Three small brushed motors in a robot vacuum cleaner, two for the wheels and one for the roller, each need the first gear of their train. From the motor's mounting face, its centring boss ends at 2 mm and its knurled 2.3 mm shaft at 8 mm. The face is screwed against a case wall 2.2 mm thick; on the wall's far side stand two screw heads of 5 mm diameter, centred 8 mm from the shaft's axis and ending 4.3 mm from the face. The mating wheel lies 2.7 to 5.7 mm from that face, on an axis 15.75 mm away. It is acetal and has 33 teeth of module 0.7, 20° pressure angle and a profile shift of −0.3. The motor runs at up to 9,500 rpm and gives up to 25 mN·m when stalled. The train is greased and closed. The need is 288,000 a year.

The distance of 15.75 mm at module 0.7 leaves 45 teeth for the pair, so this gear has 12. Unshifted, 12 teeth would be undercut, which begins below 17. A shift of (17 − 12) / 17 = 0.29 cures that, and I take +0.3, which also cancels the wheel's −0.3 and keeps the distance.

Stalled, the tooth force is 25 mN·m / 4.2 mm = 6 N. On the 3 mm of shared width that bends a tooth with roughly 10 MPa, which moulded acetal carries.

The gear is 5 mm wide, more than the mesh needs, to get a longer grip on the shaft. Placed 2.5 mm from the motor's face, it clears the boss by 0.5 mm and the case wall by 0.3 mm, and covers the whole wheel. Its teeth reach out to 5.04 mm from the axis, 0.46 mm short of the screw heads. The 2.26 mm bore is pressed onto the knurl and has a lead-in at its mouth. About 2.4 mm of material remains between bore and tooth root.

CAD program (OpenSCAD, mm):

```openscad
// Motor pinion. z = 0 is its end toward the motor, 2.5 mm from the motor's mounting face; the bore's lead-in is there.

$fn = 96;
eps = 0.01;

SIDES = [1, -1];  // left, right
MODULE = 0.7;
PINION_TEETH = 12;
SHIFT = 0.3;
BACKLASH = 0.1;
PRESSURE = 20;
SHAFT = 2.3;
WIDTH = 5;

function polar(radius, angle) = radius * [cos(angle), sin(angle)];

function involute(angle) = tan(angle) - angle * PI / 180;

// The points of an arc from a through b to c.
function arc(a, b, c, steps = 12) =
    let (
        u = b - a,
        v = c - a,
        centre = a + [v.y * (u * u) - u.y * (v * v), u.x * (v * v) - v.x * (u * u)] / (2 * cross(u, v)),
        radius = norm(a - centre),
        start = atan2(a.y - centre.y, a.x - centre.x),
        end = atan2(c.y - centre.y, c.x - centre.x),
        sweep = (end - start + 540) % 360 - 180
    )
    [for (i = [0:steps]) centre + polar(radius, start + sweep * i / steps)];

// A straight hole with a lead-in chamfer at its mouth, z = 0.
module bore(diameter, end, lead = 0.3) {
    r = diameter / 2;
    rotate_extrude()
        polygon([
            [0, -eps], [r + lead + eps, -eps], [r, lead],
            [r, end + eps], [0, end + eps]
        ]);
}

// A spur gear of 20 degrees with a tooth on +x.
module teeth(module_size, count, shift) {
    pitch = module_size * count / 2;
    base = pitch * cos(PRESSURE);
    tip = pitch + module_size * (0.9 + shift);
    root = pitch - module_size * (1.25 - shift);
    middle = base + 0.4 * (tip - base);

    // Half the tooth's angle at radius r.
    function half(r) =
        ((PI / 2 + 2 * shift * tan(PRESSURE) - BACKLASH / module_size / 2) / count
            + involute(PRESSURE) - involute(acos(min(base / r, 1)))) * 180 / PI;

    function flank(side, turn) = arc(
        polar(base, turn + side * half(base)),
        polar(middle, turn + side * half(middle)),
        polar(tip, turn + side * half(tip))
    );

    polygon([
        for (k = [0:count - 1])
            let (
                turn = 360 * k / count,
                left = flank(SIDES[0], turn),
                right = flank(SIDES[1], turn)
            )
            each concat(
                [polar(root, turn - half(base))],
                right,
                [for (i = [len(left) - 1:-1:0]) left[i]],
                [polar(root, turn + half(base))]
            )
    ]);
}

module pinion(module_size, shaft, width) {
    difference() {
        linear_extrude(height = width)
            teeth(module_size, PINION_TEETH, SHIFT);
        bore(shaft - 0.04, width);
    }
}

pinion(MODULE, SHAFT, WIDTH);
```
